- Middle casing of a robot arm's joint. Distances run inward from the joint's output face.
- Crossed roller bearing, 35 x 60 x 10, from 13 to 23. A ring in front clamps its outer race with a spigot 1 long; the ring's own face is at 12.
- Gear ring Ø60, from 46 to 52.5, screwed to the motor can, whose face is at 51. Can and bearing must share one axis.
- A flexing steel cup of Ø43.4 turns inside, in grease, from 26 inward. Flange sealant on the casing's two end faces, toward ring and can, keeps the grease in.
- Six M3 screws on Ø69, at 30° and every 60°, run from the front ring to beyond the can.
- A stop pin Ø5, at radius 34.5 and 0°, reaches in to 23.5. Peak torque on it is 54 N m.
- Outside: a bore of Ø78.1.
- Three per robot, 300 a year.

Everything here is round and about one axis, so it is turned from 6061 bar, then drilled and anodised. Bearing and gear ring are both Ø60. I bore a seat from each end and leave a Ø54 shoulder between them, 4 mm long, which backs the bearing's outer race by 3 mm.

The front face lies at 12.2. The clamping ring's face stays 0.2 mm off it, so the screws press on the bearing and not on the housing. At the rear, 5 mm of the gear ring sits in the bore and the rest in the can, and that centres the two.

The Ø78 outside leaves 2.8 mm of metal on either side of the screw holes. The stop pin brings 54 / 0.0345 = 1.6 kN. Its reamed hole, 12 mm deep, holds 11.3 mm of it. Pushed at its tip, the pin levers in ring and housing, and presses here with up to about 70 MPa, which 6061 takes.

The model, in FreeCAD:

```python
"""Gear housing."""

import math
import FreeCAD as App
import Part
from FreeCAD import Vector


def polar(radius, angle):
    return (radius * math.cos(math.radians(angle)), radius * math.sin(math.radians(angle)))


def circle_of(diameter, count, start=0):
    return [polar(diameter / 2, start + 360 * k / count) for k in range(count)]


def at_z(z, spots):
    return [Vector(x, y, z) for x, y in spots]


def along(a, b, run):
    """The point that lies run along the line from a to b."""
    length = math.dist(a, b)
    return (a[0] + (b[0] - a[0]) / length * run, a[1] + (b[1] - a[1]) / length * run)


CLEARANCE = {2.5: 2.9, 3: 3.4, 4: 4.5, 5: 5.5, 6: 6.6}
LEAD_IN = 0.5
NOSE_D = 78
CROSS_D = (35, 60)
CROSS_Z = (13, 23)
TIE_SCREWS = circle_of(69, 6, 30)
STOP_PIN = 5
STOP_PIN_R = 34.5
FLEX_Z = 26
SPLINE_Z = (FLEX_Z + 20, FLEX_Z + 26.5)
SPLINE_D = 60
SPLINE_RECESS = 1.5
CAN_START = SPLINE_Z[1] - SPLINE_RECESS


def turned(*steps):
    """Revolves a closed profile of (diameter, z) about Z. A corner (d, z, c) is chamfered by c."""
    points, corners = [], [(d / 2, z) for d, z, *_ in steps]
    for k, (corner, step) in enumerate(zip(corners, steps)):
        if len(step) > 2:
            points += [along(corner, corners[n % len(corners)], step[2]) for n in (k - 1, k + 1)]
        else:
            points.append(corner)
    section = Part.makePolygon([Vector(x, 0, z) for x, z in points + points[:1]])
    return Part.Face(section).revolve(Vector(0, 0, 0), Vector(0, 0, 1), 360)


def reamed(d, spot, depth):
    """The tool of a blind reamed hole that goes up from spot."""
    tool = turned(
        (0, 0), (d + 0.6, 0), (d, 0.3), (d, depth),
        (d - 0.2, depth), (d - 0.2, depth + 0.6), (0, depth + 0.6 + 0.18 * d),
    )
    return tool.translated(spot)


def cleared(size, spots, depth):
    """The tools of through holes that clear a screw and go up from spots."""
    return [Part.makeCylinder(CLEARANCE[size] / 2, depth, spot) for spot in spots]


start, end, pilot = CROSS_Z[0] - 0.8, CAN_START, SPLINE_D + 0.02
housing = turned(
    (CROSS_D[1], start, LEAD_IN),
    (NOSE_D, start, 0.3),
    (NOSE_D, end, LEAD_IN),
    (pilot, end, LEAD_IN),
    (pilot, CROSS_Z[1] + 4),
    (54, CROSS_Z[1] + 4),
    (54, CROSS_Z[1]),
    (CROSS_D[1], CROSS_Z[1]),
)
housing = housing.cut(cleared(3, at_z(start, TIE_SCREWS), end - start))
housing = housing.cut(reamed(STOP_PIN, Vector(STOP_PIN_R, 0, start), 12))

result = housing
Part.show(result)
```
